Output shaft of a wing servo. Heights are from the underside of the gear wheel that drives it.

- Horn: standard 25-tooth, 5 mm servo spline, starting at 7.8, with an M2.5 screw. The horn pulls sideways with 93 N at 9.45.
- Wheel: from 0 to 4.0, 0.93 N m in a stall. Its bore is 5.788 for the first 1.5, then has 29 fine slots, 5.71 over the working tips.
- Ball bearings: 5 mm bore from 4.15 to 6.65, and 2.5 mm bore from -7.7 to -5.2. The lower one takes 95 N. Both must slide off by hand.
- Roof of the case: a 5.02 mm bore from 6.75 to 7.8. In a stall up to 290 N falls on the upper bearing, which is rated at 169 N static; the greased shaft then leans on this bore, which carries the rest.
- Two neighbouring wheels turn at 6.0 mm centres: one of 8.94 mm between -4.95 and -4.25, and one of 8.64 mm between -2.55 and -0.25.
- A sleeve, 2.0 inside and 2.4 outside, is bonded on the lower end. It holds a magnet whose top is at -21.3, and must pass the lower bearing.
- The shop's finest hob is module 0.3.
- 3,000 a year.

A 25-tooth spline on 5 mm is finer than the hob, so the shaft is metal injection moulded in stainless 420, with spline and serration in the mould. It is hardened to 48 HRC. Collar, journals, neck and tail are then ground in one holding.

- A 5.8 mm collar, 1.5 mm long, centres the wheel with a 0.012 mm press and stops it. The serration above keys it.
- The spline is 4.98 mm over its tips, so the 5 mm bearing passes over it.
- The 5 mm journal runs on to 7.8, with 0.01 mm all round in the roof's bore, so that it can lean there in a stall.
- The neck is 2.94 mm and clears the larger neighbouring wheel by 0.06 mm. At the collar it sees 95 × 6.45 = 613 N mm, or 246 MPa, and an R0.3 fillet eases the step.
- Below the 2.5 mm journal the stem is 2.4 mm, then a 1.98 mm spigot takes the sleeve. Everything there passes the bearing.
- The M2.5 hole is 5 mm deep and leaves 0.95 mm of wall under the spline's roots.

The part in build123d (millimetres):

```python
"""Output shaft. Spigot, tail, neck, collar, serration, journal and spline in one piece; origin in the collar's underside, level with the wheel's.

HEIGHT, DECK, PILOT_TOP, TAIL_Z, LOWER_BEARING_Z and WHEEL_Z count from the servo's bottom face, 27.7 below that origin.
"""

import math
from typing import NamedTuple
from build123d import *

HEIGHT = 35.5
DECK = 21.8  # joint in the servo's case, under the gears
LEAD_IN = 0.3  # chamfer of the spigot's end, and length of the cone that leads the lower bearing onto its journal
BREAK = 0.12  # sinks the foot of each spline and serration tooth into the core


class Teeth(NamedTuple):
    """Involute teeth as a hob cuts them; backlash thins each tooth."""
    module: float
    count: int
    shift: float
    tip_d: float
    backlash: float

    @property
    def pitch_d(self):
        return self.module * self.count

    @property
    def root_d(self):
        return self.module * (self.count - 2.5 + 2 * self.shift)


class Mesh(NamedTuple):
    """A pinion, the wheel that it drives, and that wheel's width."""
    pinion: Teeth
    wheel: Teeth
    width: float

    @property
    def centres(self):
        return (self.pinion.pitch_d + self.wheel.pitch_d) / 2

    @property
    def ratio(self):
        return self.wheel.count / self.pinion.count


class Serration(NamedTuple):
    """Fine teeth with straight flanks."""
    count: int
    tip_d: float
    root_d: float


MODULE = 0.3
SHIFT = 0.6


def mesh(small, large, pinion_d, width, backlash):
    """The pinion is shifted out against undercut and for a rim over its bore, and topped to a land of a quarter module; the wheel is shifted in."""
    pinion = Teeth(MODULE, small, SHIFT, pinion_d, backlash / 2)
    wheel = Teeth(MODULE, large, -SHIFT, round(MODULE * (large + 2 - 2 * SHIFT), 2), backlash / 2)
    return Mesh(pinion, wheel, width)


MESHES = (
    mesh(7, 28, 2.94, width=0.6, backlash=0.03),
    mesh(8, 29, 3.26, width=0.7, backlash=0.03),
    mesh(9, 28, 3.58, width=1.2, backlash=0.02),
    mesh(9, 28, 3.58, width=2.3, backlash=0.015),
    mesh(11, 29, 4.2, width=4, backlash=0.015),
)
BOSS, END_PLAY = 0.1, 0.05  # each gear runs on a boss at both ends, so that its teeth rub on nothing
WHEEL_Z = [DECK + BOSS + sum(m.width + 2 * BOSS + END_PLAY for m in MESHES[:k]) for k in range(5)]
SPLINE, TOOTH_LAND, TOOTH_FLANK = Serration(25, 4.98, 4.4), 0.24, 20
SPLINE_CHAMFER, HORN_SINK_D = 0.35, 3.3
HORN_THREAD_D = 2.5
SPLINE_PROUD = 3.3
HORN_THREAD_L = 5
SERRATION = Serration(29, 5.7, 5.2)
COLLAR_D = 5.8
COLLAR_L = 1.5
NECK_D, NECK_R = 2.94, 0.3  # the neck passes the larger neighbouring wheel, and stands on the lower bearing's inner ring
TAIL_Z, SPIGOT_L = 6.4, 2.5
UPPER_BEARING, LOWER_BEARING = (5, 9, 2.5), (2.5, 7, 2.5)
PILOT_TOP = DECK + 0.7
LOWER_BEARING_Z = PILOT_TOP - LOWER_BEARING[2]
MAGNET_D = 2
HOLDER_D, HOLDER_GAP = 2.4, 0.02  # drawn tube 2.4 x 0.2; the gap for the adhesive comes off magnet and spigot


def level(z):
    return Plane.XY.offset(z)


def half_section(*corners):
    """The half section of a turned piece, through (radius, z) corners."""
    with BuildSketch(Plane.XZ) as section:
        Polygon(*corners, align=None)
    return section.sketch


def serrated_outline(teeth, z, stock=0):
    """A serration's outline at height z, with a tooth on +X; stock makes the teeth higher."""
    reach = (teeth.tip_d - teeth.root_d) / 2 + BREAK
    with BuildSketch(level(z)) as outline:
        with PolarLocations(teeth.tip_d / 2, teeth.count):
            spread = reach * math.tan(math.radians(TOOTH_FLANK))
            Polygon((-reach, -TOOTH_LAND / 2 - spread), (TOOTH_LAND / 2 / spread * reach, 0), (-reach, TOOTH_LAND / 2 + spread), align=None)
        Circle(teeth.root_d / 2)
        Circle(teeth.tip_d / 2 + stock, mode=Mode.INTERSECT)
    return outline.sketch


def tail_profile():
    """(radius, z) along the output shaft under its collar: spigot, stem, lead-in, lower journal, neck."""
    end, foot, shoulder = (z - WHEEL_Z[4] for z in (TAIL_Z, LOWER_BEARING_Z - LEAD_IN, PILOT_TOP))
    spigot, stem, journal, neck = (d / 2 for d in (MAGNET_D - HOLDER_GAP, HOLDER_D, LOWER_BEARING[0], NECK_D))
    return [(spigot - LEAD_IN, end), (spigot, end + LEAD_IN), (spigot, end + SPIGOT_L), (stem, end + SPIGOT_L),
            (stem, foot - LEAD_IN), (journal, foot), (journal, shoulder), (neck, shoulder), (neck, 0)]


spline, nose = (z - WHEEL_Z[4] for z in (HEIGHT, HEIGHT + SPLINE_PROUD))
collar, journal, tip = (d / 2 for d in (COLLAR_D, UPPER_BEARING[0], SPLINE.tip_d))
tail = tail_profile()
with BuildPart() as shaft:
    extrude(serrated_outline(SPLINE, spline), nose - spline)
    revolve(half_section((tip - SPLINE_CHAMFER, nose), (tip + SPLINE_CHAMFER, nose), (tip + SPLINE_CHAMFER, nose - 2 * SPLINE_CHAMFER)), Axis.Z, mode=Mode.SUBTRACT)
    revolve(half_section((0, tail[0][1]), *tail, (collar, 0), (collar, COLLAR_L), (journal, COLLAR_L), (journal, spline), (0, spline)), Axis.Z)
    fillet(shaft.edges().filter_by_position(Axis.Z, -BOSS, BOSS).filter_by(GeomType.CIRCLE).sort_by(SortBy.RADIUS)[0], NECK_R)
    extrude(serrated_outline(SERRATION, COLLAR_L), MESHES[4].width - COLLAR_L)
    with Locations((0, 0, nose)):
        CounterSinkHole(HORN_THREAD_D / 2, HORN_SINK_D / 2, HORN_THREAD_L, 90)

result = shaft.part
```
